- Holds a short, ringed needle that tests when cement has finished setting.
- Datum: the end face of the rod it hangs from, flat between 6 and 9.9 mm diameter.
- Socket in the rod: 5 mm across, 12 mm deep. A sideways M3 thumb screw with a 2.4 mm tip sits 6.5 mm above the datum. It must leave no burr that jams the tool, and slackening it slightly must not drop the tool.
- Needle: 1.13 mm wire, soldered, 30 mm showing, tip 55 mm below the datum. The user has to see the tip and its 5 mm ring.
- Needle and ring weigh 1.0 g; the whole tool must weigh 9.5 ± 0.2 g.
- Axial load 3 N. Wet cement.
- 2,000 a year.

The needle's length leaves 25 mm for the body. A plain 7.5 mm brass cylinder of that length, with its shank, would weigh about 11 g, and 8.5 g is wanted. So the upper 12 mm stays at 7.5 mm and the lower 13 mm tapers to 2.5 mm. That brings it to about 8.4 g and opens the view of the ring.

Brass turns well from 7.5 mm bar and solders well; it is chromed against the cement. At the small end a 1.15 mm hole, 6 mm deep, takes the wire with a thin solder gap.

Above the seat, the 4.95 mm shank is 11 mm long and stops short of the socket's floor. The thumb screw bears on the floor of a groove, 4 mm across and 3.5 mm wide. The shank's fit stays unmarked, and the tool is released only after about a full turn.

The part in FreeCAD (millimetres):

```python
"""Final holder."""

import math

import FreeCAD as App
import Part
from FreeCAD import Vector

TOOL_SCREW_Z = 6.5
TOOL_L = 55  # from the shoulder to the needle's tip
SHANK_D, SHANK_L = 4.95, 11
GROOVE_D, GROOVE_W = 4, 3.5  # takes the screw's marks, and keeps the tool in when the screw is eased
FINAL_L = 30
NEEDLE_HOLE, NEEDLE_SEAT = 1.15, 6  # soldered in
FINAL_HOLDER_D, FINAL_NOSE = 7.5, (2.5, 13)
CHAMFER, EDGE = 0.5, 0.2


def drill_point(d):
    """Length of a 118 degree drill's point."""
    return d / 2 / math.tan(math.radians(59))


def drilled(d, depth):
    """A blind hole from z = 0 up, with the drill's point."""
    point = Part.makeCone(d / 2, 0, drill_point(d), Vector(0, 0, depth))
    return Part.makeCylinder(d / 2, depth).fuse(point)


def edges_at(shape, z):
    """The edges centred at height z."""
    return [e for e in shape.Edges if abs(e.CenterOfMass.z - z) < 1e-4]


def tool_body(d, length):
    """Hangs under the shoulder at z = 0, which seats on the rod's end."""
    groove_base = Vector(0, 0, TOOL_SCREW_Z - GROOVE_W / 2)
    groove = Part.makeCylinder(SHANK_D, GROOVE_W, groove_base).cut(
        Part.makeCylinder(GROOVE_D / 2, GROOVE_W, groove_base)
    )
    shank = Part.makeCylinder(SHANK_D / 2, SHANK_L)
    shank = shank.makeChamfer(CHAMFER, edges_at(shank, SHANK_L)).cut(groove)
    body = Part.makeCylinder(d / 2, length, Vector(0, 0, -length))
    body = body.makeChamfer(EDGE, edges_at(body, 0))
    return body.fuse(shank)


def needle_holder(d, length, nose_d, nose_l):
    nose = (
        Part.makeCone(nose_d / 2, d / 2, nose_l)
        .cut(drilled(NEEDLE_HOLE, NEEDLE_SEAT))
        .translated(Vector(0, 0, -length))
    )
    return tool_body(d, length - nose_l).fuse(nose).removeSplitter()


result = needle_holder(FINAL_HOLDER_D, TOOL_L - FINAL_L, *FINAL_NOSE)
Part.show(result)
```
